A small ring is missing between a belt pulley and the bearing below it, on an upright shaft turning at up to 800 rpm. It holds the pulley at its height and turns with the shaft.

Measure upward from the bearing's top face. The bearing is a 698 (8 × 19 × 6 mm). Its inner ring ends at about 11.5 mm diameter, and the outer ring, which stands still, begins just beyond. The pulley's lower face is at 3.5 mm. It has a 10 mm bore with a keyway, and a rim of 15.6 mm inside diameter that projects 0.5 mm downward. The shaft is 8 mm thick here.

The ring carries only the pulley's weight and the light endwise force of the stack, since belt pull goes straight into the shaft. Its height decides where the belt runs, so both faces must be true. Air for a cleanroom tool passes by, at 0 to 40 °C. Yearly number: 600.

Two neighbours of different diameters meet this ring, so it is stepped. Below, a nose 11 mm across and 1.5 mm high bears on the bearing's inner ring alone. A wider nose would rub on the outer ring, which stands still.

Above the nose the ring widens to 14 mm. The pulley's bore is already 10 mm, so a plain 11 mm ring would give it a land only 0.5 mm wide. At 14 mm the land is 2 mm wide, and the ring still fits inside the pulley's 15.6 mm rim with 0.8 mm a side.

The height is 3.5 mm, the distance from bearing to pulley. Both faces are ground, because they set the pulley's height. The 8.1 mm bore slides freely over the 8 mm shaft.

The ring is turned from 303 stainless, nose first. It cuts cleanly and needs no plating, which would alter the ground height.

CAD program (CadQuery, mm):

```python
"""Lower spacer. Its nose bears on the inner ring alone."""

import cadquery as cq

BEARINGS = {"683": (3, 7, 3), "686": (6, 13, 5), "698": (8, 19, 6), "6801": (12, 21, 5)}
BELT_Z = 33
PULLEY_L = 19
PULLEY_Z = BELT_Z - PULLEY_L / 2
SPACER_T = 1.5
SPACER_PLAY = 0.1
LOWER_BEARING_Z = 14
LOWER_SPACER_DS = (11, 14)


bore, _, width = BEARINGS["698"]
inside, nose, outside = (d / 2 for d in (bore + SPACER_PLAY, *LOWER_SPACER_DS))
length = PULLEY_Z - LOWER_BEARING_Z - width

result = (
    cq.Workplane("XY")
    .circle(nose)
    .circle(inside)
    .extrude(SPACER_T)
    .faces(">Z")
    .workplane()
    .circle(outside)
    .circle(inside)
    .extrude(length - SPACER_T)
)
```
